We read the angle of two rocking shafts with a magnetic sensor, and the sensor's magnet needs a seat in the end of each shaft. That makes two seats a year.

The shaft is alloy steel. Its end face is the datum, with a central bore 24 mm across and 12 mm deep. The magnet is a disc 6 mm across and 3 mm thick, magnetised across its diameter. It must lie on the axis, with its face flush with the shaft's end; the sensor stands 2 mm in front of it. Steel close to the magnet would draw off its field and weaken the reading.

The shaft swings through about 90 degrees in all, slowly. There is no load except the weight of the magnet, and the space is closed against dust. Temperatures run from -10 to 40 °C.

What matters here is the material: it must not be magnetic, and it must fill the space between magnet and steel. Aluminium 6061 does both and turns easily from bar.

The holder is a plug 23.9 mm across and 12 mm long. It fills the bore to its full depth and ends flush with the shaft. The 0.05 mm gap all round is for glue, as nothing pulls on it.

A pocket 6.1 mm across and 3 mm deep, cut in the same chucking as the outside, sets the magnet on the axis and flush. The steel is then 9 mm away in both directions: 12 - 3 mm to the side, and 12 - 3 mm behind. The outer edges have 0.5 mm chamfers, so that the plug starts easily in its bore.

The model, in CadQuery:

```python
"""Magnet holder."""

import cadquery as cq

EDGE = 0.5  # lead-in on turned edges
SENSOR_MAGNET, MAGNET_HOLDER = (6, 3), (24, 12)  # the aluminium holder keeps the steel of the shaft 9 away from the magnet

(d, length), (pocket, depth) = MAGNET_HOLDER, SENSOR_MAGNET

result = (
    cq.Workplane("XY")
    .circle(d / 2 - 0.05)
    .extrude(-length)
    .edges("%CIRCLE")
    .chamfer(EDGE)
    .faces(">Z")
    .workplane(origin=(0, 0, 0))
    .hole(pocket + 0.1, depth)
)
```
